The robot's side doors are folded from 2.5 mm aluminium sheet, and the gas struts try to open the folds. Each strut needs a stiffener inside the door.

Datum: the hinge line; x outward, z up. The door's outer face runs from the hinge through folds at (40, −5), (205, −203) and (205, −803) to its lower edge at (15, −989). Inside bend radius is 4 mm.

The strut pushes with 200 N from a pivot on the frame at (60, −185) to a pin on the door at (177.5, −650). This bends the fold at (205, −203) with 27 N·m. The pin's lug stands directly beside your part, and the end of its M8 thread sticks out toward you.

The door is painted after everything is joined to it. Outdoors. 120 a year.

27 N·m on a 300 mm strip of bare 2.5 mm sheet would be 86 MPa, and the fold would gape. A plate on edge is far stiffer: 4 mm thick and 45 deep it has 1,350 mm³, so the stress drops to 20 MPa.

It is cut from the door's own alloy, 5052-H32, so that it can be stitch welded in and powder coated with it. Laser cutting gives the long bent outline in one piece, with no joint at a fold.

It starts 6 mm from the hinge line, crosses all three folds and ends 150 mm short of the lower edge, tapering to 10 mm there. Its outer corners have 5 mm radii, so they clear the sheet's 4 mm bends. A 12 mm hole lets the pin's thread through.

The model, in CadQuery:

```python
"""Door rib, about the hinge line: X runs outward, Y is the brief's z (up), and the plate's thickness lies evenly to both sides of Z = 0."""

from math import cos, radians, sqrt
import cadquery as cq

Z = cq.Vector(0, 0, 1)
WEDGE = 2  # roof and creases rise toward the tail
ROOF_X = 820
DOOR_X = 1025
GAP = 2
DOOR_SECTION = [(ROOF_X + GAP, 0), (860, 0), (DOOR_X, -198), (DOOR_X, -798), (835, -984)]  # x, and height over the roof plane
PANEL_T = 2.5
PANEL_R = 4
HINGE_RISE = 5
STRUT_SHUT = 480
EYE_STANDOFF = 25
DOOR_STRUT_DROP = 185
RIB_T, RIB_DEPTH, RIB_TIP, RIB_EYE = 4, 45, 10, 12  # a rib at each strut carries its 27 N m across the folds
DOOR_RIB_ENDS = (6, 150)
FRAME_X = 820
FRAME_OUT = FRAME_X + 30


def strut_eye():
    """The gas strut's eye on the lid, from the hinge line."""
    low_x = FRAME_OUT + EYE_STANDOFF + 5
    high_x = DOOR_X - PANEL_T - EYE_STANDOFF
    low_y = -DOOR_STRUT_DROP / cos(radians(WEDGE))
    return high_x - ROOF_X, low_y - sqrt(STRUT_SHUT ** 2 - (high_x - low_x) ** 2)


section = [cq.Vector(x - ROOF_X, height - HINGE_RISE) for x, height in DOOR_SECTION[1:]]
ends = DOOR_RIB_ENDS

points = [cq.Vector(ends[0], -HINGE_RISE), *section]
ways = [(b - a).normalized() for a, b in zip(points, points[1:])]
points[-1] = points[-1] - ways[-1] * ends[1]
inward = [(u + v).cross(Z) * (1 / (1 + u.dot(v))) for u, v in zip(ways[:1] + ways, ways + ways[-1:])]
skin, tip, edge = ([p + way * (PANEL_T + depth) for p, way in zip(points, inward)] for depth in (0, RIB_TIP, RIB_DEPTH))
folds = len(points) - 2
corners = [*skin, tip[-1], edge[-1] - ways[-1] * RIB_DEPTH, *edge[-2::-1]]
radii = (0, *[PANEL_R + 1] * folds, 0, 0, 20, *[8] * folds)

result = (
    cq.Workplane("XY")
    .polyline([(p.x, p.y) for p in corners])
    .close()
    .pushPoints([strut_eye()])
    .circle(RIB_EYE / 2)
    .extrude(RIB_T / 2, both=True)
)
for corner, r in zip(corners, radii):
    if r:
        result = result.edges("|Z").edges(cq.selectors.NearestToPointSelector(corner.toTuple())).fillet(r)
```
